- Purpose: a pair of these holds the upper end of the electric actuator that raises a robot's snow blade.
- Datum: the axis of the actuator's upper pin, 10 mm in diameter.
- The robot's front beam is a 40 mm square steel tube with 3 mm corner radii. Its front face is 112 mm behind the axis and its top 13 mm above it.
- The actuator's head is 62 mm wide and sits between the two pieces.
- The rod points down and forward, 24 to 28° from the vertical, and swings through that range.
- The actuator stalls at 1,500 N, shared by the pair.
- Outdoors, in snow and meltwater.
- Yearly need: 600.

At stall each cheek takes 750 N, of which up to 687 N is vertical, at a reach of 112 mm. That is 77 N m at the beam. The plate therefore gets deeper toward the beam, from 32 mm at the nose to about 49 mm at the beam's face. In 3 mm S235 the section modulus there is 3 × 49² / 6 = 1,200 mm³, and the stress is 64 MPa.

A flat profile does all this, so it is laser-cut with no bends and then welded on. The rear is a hook: it stands against the beam's front face and lies 34 mm along its top. The beam locates the pin, and the weld runs round a corner instead of along a single line. The lower end of the hook stops 3 mm short of the beam's underside, clear of its corner radius.

The hole is 10.3 mm, a running fit for the pin.

The part in FreeCAD (millimetres):

```python
"""Lift cheek. Hooks over the beam and carries the lift actuator. Origin on the actuator's pin."""

import math

import FreeCAD as App
import Part
from FreeCAD import Vector

TOP_Z = 425
BEAM = 40
BEAM_R = 3
BEAM_Y = -486
PLATE_T = 3
LIFT_TOP = (-618, 412)
LIFT_PIN = 10


def outline(*corners):
    """A face through corners (x, y), or (x, y, radius) where it is rounded."""
    points = [Vector(c[0], c[1], 0) for c in corners]
    ends = []
    arcs = []
    for i, corner in enumerate(corners):
        p = points[i]
        if len(corner) == 2:
            ends.append((p, p))
            arcs.append(None)
            continue
        radius = corner[2]
        u = (points[i - 1] - p).normalize()
        v = (points[(i + 1) % len(points)] - p).normalize()
        half = u.getAngle(v) / 2
        start = p + u * (radius / math.tan(half))
        end = p + v * (radius / math.tan(half))
        middle = p + (u + v).normalize() * (radius / math.sin(half) - radius)
        ends.append((start, end))
        arcs.append(Part.Arc(start, middle, end).toShape())

    edges = []
    for i, arc in enumerate(arcs):
        edges.append(Part.LineSegment(ends[i - 1][1], ends[i][0]).toShape())
        if arc:
            edges.append(arc)
    return Part.Face(Part.Wire(edges))


def plate(shape, thick, *holes):
    """A flat piece on z = 0 with round holes (x, y, diameter)."""
    part = shape.extrude(Vector(0, 0, thick))
    for x, y, d in holes:
        part = part.cut(Part.makeCylinder(d / 2, thick + 2, Vector(x, y, -1)))
    return part


face, top = BEAM_Y - BEAM / 2 - LIFT_TOP[0], TOP_Z - LIFT_TOP[1]
shape = outline((face, top - BEAM + BEAM_R), (face, top), (face + 34, top), (face + 30, top + 9, 4), (face - 35, top + 15, 150), (-17, 15, 14), (-17, -17, 14))

result = plate(shape, PLATE_T, (0, 0, LIFT_PIN + 0.3))
Part.show(result)
```
